This piece closes the nose of a miniature linear actuator and carries the bush that guides its push rod. Heights are from the rod's axis, lengths from the joint with the housing.

- Housing nose: 8.4 x 10.8 mm, corners R1.4, its middle 1.0 mm above the axis. The cap continues this outline.
- The nose has a round spigot, 7.56 mm across and 0.8 mm long.
- Four M1.2 threads lie 3.1 mm to each side, 5.3 mm above and 3.3 mm below the axis. Screws are 6 mm long under a head 1.8 mm across and 0.5 mm high; the threads are 2.8 mm deep.
- Bush: 5.96 mm across, 4 mm long, bore 5 mm, front edge chamfered 0.15 mm. Its rear face stands 0.1 mm behind the joint.
- The retracted rod's tip lies 5 mm ahead of the joint and must stay proud.
- At the hard stop the bush is pushed forward with up to 140 N.
- No screw head may stand out at the front.
- Dry indoor use; 1,500 a year.

I mill the cap from 6061-T6 and anodise it. At 4.5 mm long it leaves the retracted rod 0.5 mm proud.

The bush sits in a 6 mm bore, 3.9 mm deep, against a 0.6 mm lip with a 5.2 mm opening. The lip takes the stop's thrust: 140 N on 3.9 mm² of bush face is 36 MPa, so the bond needn't carry it.

A 7.6 mm recess, 0.9 mm deep, centres the cap on the spigot and clears its end by 0.1 mm. Between this recess and the two lower screw holes only 0.08 mm of metal would remain, so I open the recess into them.

The heads sit in corner notches 0.8 mm deep, 0.3 mm below the front. A round counterbore of the notch's 1.05 mm radius would leave a 0.05 mm skin at the side, so the notches are open to both sides.

The model, in CadQuery:

```python
"""Front cap. z runs along the rod's axis from the front face to the rear, so the joint with the housing is at z = 4.5; y is up."""

import math
import cadquery as cq

LEAD_IN = 0.3
NOSE_W, NOSE_H, NOSE_R = 8.4, 10.8, 1.4
NOSE_UP = 1.0  # middle of the nose above the axis
CAP_L = 4.5
SEAM = 0.1  # broken edges where two housings meet
CAP_EDGE_R = 0.5
CAP_SCREW_DX, CAP_SCREW_DY = 6.2, 8.6
CAP_SCREW_HOLE = 1.3
NOTCH_R, NOTCH_DEEP = 1.05, 0.8  # corner notches for the heads
CAP_SCREWS = [(i * CAP_SCREW_DX / 2, NOSE_UP + j * CAP_SCREW_DY / 2) for i, j in ((1, 1), (-1, 1), (-1, -1), (1, -1))]
SPIGOT_D = 7.6
RECESS_L = 0.9
BUSH_D, BUSH_L, LIP_D = 6, 4, 5.2
X_STOP = CAP_L + 0.1  # the bush's rear face, which takes the push at the hard stop
LIP_L = X_STOP - BUSH_L


def lead_in(d, size, z):
    """The chamfer at the mouth of a bore that goes from z toward -z."""
    return cq.Solid.makeCone(d / 2 + size, d / 2 - size, 2 * size, cq.Vector(0, 0, z), cq.Vector(0, 0, -1))


cap = (
    cq.Workplane("XY", origin=(0, NOSE_UP, 0))
    .rect(NOSE_W, NOSE_H)
    .extrude(CAP_L)
    .edges("|Z")
    .fillet(NOSE_R)
    .faces("<Z")
    .edges()
    .fillet(CAP_EDGE_R)
    .faces(">Z")
    .edges()
    .chamfer(SEAM)
)

# corner notches, open to both sides
notches = (
    cq.Workplane("XY")
    .pushPoints([(x + math.copysign(NOTCH_R, x), y + math.copysign(NOTCH_R, y)) for x, y in CAP_SCREWS])
    .rect(4 * NOTCH_R, 4 * NOTCH_R)
    .extrude(NOTCH_DEEP)
    .edges("|Z")
    .fillet(NOTCH_R)
)
cap = cap.cut(notches)

# recess for the spigot, opened into the two lower screw holes
recess = cq.Workplane("XY", origin=(0, 0, CAP_L - RECESS_L)).circle(SPIGOT_D / 2).extrude(RECESS_L)
for x, y in CAP_SCREWS[2:]:
    slot = (
        cq.Workplane("XY", origin=(x / 2, y / 2, CAP_L - RECESS_L))
        .slot2D(math.hypot(x, y) + CAP_SCREW_HOLE, CAP_SCREW_HOLE, math.degrees(math.atan2(y, x)))
        .extrude(RECESS_L)
    )
    recess = recess.union(slot)
cap = cap.cut(recess)

cap = (
    cap.faces(">Z")
    .workplane(origin=(0, 0, CAP_L))
    .cboreHole(LIP_D, BUSH_D, CAP_L - LIP_L)
    .pushPoints(CAP_SCREWS)
    .hole(CAP_SCREW_HOLE)
)
cap = cap.cut(cq.Workplane(obj=lead_in(SPIGOT_D, SEAM, CAP_L)))
cap = cap.cut(cq.Workplane(obj=lead_in(BUSH_D, LEAD_IN, CAP_L - RECESS_L)))

result = cap
```
